You are designing the pressure element of a 0 to 0.4 MPa dial gauge: a curved tube that opens under pressure. Datum is the dial centre on the stem's mid-plane; x points right, y up.

- Fixed end: soldered up to 6 mm deep into the left face of a 22 mm thick brass block, at x -11, y -48. Air or water enters there.
- Free end: at x 36.8, y 11.7, pointing down and right at 70° below horizontal. A soldered cap closes it and carries a link pin 7 mm further on.
- The pin must move about 5 mm at 0.4 MPa, and return.
- Room: a 148 mm round case, from 11 mm behind the mid-plane to 16 mm in front. Keep 34 mm round the dial centre free for the movement.

It works steadily at 0.3 MPa and must survive 0.52 MPa, at up to 60 °C. We build 20,000 a year.

Travel grows with arc length and with a flat section, so I use a long arc and a flat section. The arc has 48 mm radius and runs 250° from the block to the free end. The section is 20 x 6 mm. At 20 mm it leaves 1 mm to the back of the room and still fits inside the 22 mm block.

Phosphor bronze springs back well, resists air and water and takes soft solder. With a 0.45 mm wall I estimate that the arc opens 4.4°. The pin lies 64 mm from the arc's centroid, so it moves 64 × 0.077 = 4.9 mm. Travel and the 0.52 MPa overload both need testing.

Flat oval tube is bought drawn, rolled to the arc and stress relieved. Each end keeps 5 mm straight, so that it slides squarely into its solder joint.

The model, in build123d:

```python
"""Bourdon tube. The origin is the arc's centre, on the stem's mid-plane and 10 mm left of the dial centre; x points right, y up."""

from build123d import *

TUBE_R, TUBE_ARC, TUBE_LEAD = 48, 250, 5
TUBE_W, TUBE_H, TUBE_CORNER, TUBE_WALL = 6, 20, 2.95, 0.45
TIP_HEADING = 180 - TUBE_ARC

with BuildPart() as tube:
    with BuildLine():
        Line((TUBE_LEAD, -TUBE_R), (0, -TUBE_R))
        arc = JernArc((0, -TUBE_R), (-1, 0), TUBE_R, -TUBE_ARC)
        PolarLine(arc @ 1, TUBE_LEAD, TIP_HEADING)
    with BuildSketch(Plane.YZ.offset(TUBE_LEAD)):
        with Locations((-TUBE_R, 0)):
            RectangleRounded(TUBE_W, TUBE_H, TUBE_CORNER)
        offset(amount=-TUBE_WALL, mode=Mode.SUBTRACT)
    sweep()

result = tube.part
```
